Keep dripping cave water out of a steering housing. Its flat lid comes off for service, so the seal must survive being opened and closed.

Take the steering axis as datum. The housing's rim is D-shaped: a half circle of radius 78 outside and 71 inside, with straight sides running on to a flat end, 110 from the axis outside and 103 inside. The lid has the same outline but ends at 108, with 3 mm corners. Six M3 screws hold it down, at (-64.5, ±37.3), (0, ±74.5) and (80, ±74.5).

The lid is 3 mm aluminium and can't press hard between screws. Nothing stands within 3 mm of the wall inside the rim. Eight a year.

A thin lid with six small screws can't squeeze solid rubber evenly, so the seal is soft closed-cell foam, 1.5 thick and pressed to about 1.

The outside follows the lid, so nothing sticks out. The inside is cut 3 mm smaller than the housing's cavity, at radius 68. The rim is only 7 wide, and a 3.4 hole in its middle leaves 1.8 of foam on each side. The overhang makes the inner strip 4.8, which keeps the ring from tearing when it is lifted off.

The band is 10 wide along the sides and 8 at the flat end, with 12 mm inner corners. All six screws pass through it, which also holds it in place during assembly.

It is cut flat by laser, so a handful a year needs no cutting die.

The model, in CadQuery:

```python
"""Lid gasket."""

import math
import cadquery as cq

CLEAR = {3: 3.4, 4: 4.5, 5: 5.5, 6: 6.6, 8: 9, 10: 11, 12: 13}
FOAM_T = 1.5
NOSE_R = 78
NOSE_L = 110
NOSE_WALL = 7
NOSE_CORNER = 12
LID_L = 108
LID_R = NOSE_R - NOSE_WALL / 2
LID_SCREWS = [(x, s * y) for x, y in ((-LID_R * math.cos(math.pi / 6), LID_R / 2), (0, LID_R), (80, LID_R)) for s in (-1, 1)]


def nose(radius, wall=0, length=NOSE_L):
    r, end = NOSE_R - wall, length - wall
    return (
        cq.Workplane("XY")
        .moveTo(0, r)
        .threePointArc((-r, 0), (0, -r))
        .lineTo(end, -r)
        .lineTo(end, r)
        .close()
        .extrude(FOAM_T)
        .edges("|Z and >X")
        .fillet(radius)
    )


gasket = (
    nose(3, length=LID_L)
    .cut(nose(NOSE_CORNER, wall=NOSE_WALL + 3))
    .faces(">Z")
    .workplane(origin=(0, 0, 0))
    .pushPoints(LID_SCREWS)
    .hole(CLEAR[3])
)

result = gasket
```
